- Bottom of a round tray above a robot's turning hand. Two 10 mm hoses and two 6 mm cables lie coiled in it and wind up and down as the hand turns 360° each way.
- Datum: the hand's axis, X to the rear; the tray itself doesn't turn.
- A post of 100 mm diameter turns in the middle. The lines leave the coil beside it and go down to the hand.
- With the hand in mid-turn, the coil's five turns lie between radii of about 94 and 170 mm. A full turn of the hand one way closes them to a mean radius of about 105 mm, and the other way opens them to about 160 mm.
- A hoop of 304 stainless, 424 mm outside and 2 mm thick, is welded on top at the edge.
- A support strip's foot, 42 × 8 mm, is welded on top at X −172 to −130, Y −121 to −113.
- A cable clip needs an M6 thread 162 mm from the axis, at 125° from X.
- Any edge the lines can rub on takes a push-on rubber grommet.
- The load is a few kilograms of hose. 400 a year.

This is a flat ring, so it is laser-cut. I use 304 stainless like the hoop, so that the welded tray is of one metal, and both are painted after welding.

The outside is 424 mm, flush with the hoop. The 170 mm hole leaves 167 mm inside its grommet, a gap of 33.5 mm round the post for the lines to pass down. Its edge, at 85 mm radius, lies inside the coil's smallest turn while the hand is in mid-turn. Wound tight, the coil has six turns at a mean radius of 105 mm. The four lines of a turn lie one above another, so each turn is 10 mm wide, and six side by side reach in to about 105 − 6 × 10 / 2 = 75 mm. The whole innermost turn, from 75 to 85 mm, then lies over the hole and can sag into the gap, against the grommet; the other turns stay on the floor.

The weight of the hoses would allow thinner sheet. The clip's screw sets the thickness: 4 mm gives M6 four full turns, and saves a loose nut under the tray where the hand moves.

CAD program (OpenSCAD, mm):

```openscad
// Tray floor.

$fn = 360;

CLIP_BOLT = 6;
TRAY = 424;
TRAY_FLOOR_THICK = 4;
TRAY_HOLE = 170;
TRAY_CLIP_ANGLE = 125;
TRAY_CLIP_RADIUS = 162;

eps = 1;

difference() {
    cylinder(d = TRAY, h = TRAY_FLOOR_THICK);

    translate([0, 0, -eps])
        cylinder(d = TRAY_HOLE, h = TRAY_FLOOR_THICK + 2 * eps);

    // Threaded hole for the clip bolt
    rotate([0, 0, TRAY_CLIP_ANGLE])
        translate([TRAY_CLIP_RADIUS, 0, -eps])
            cylinder(d = CLIP_BOLT, h = TRAY_FLOOR_THICK + 2 * eps);
}
```
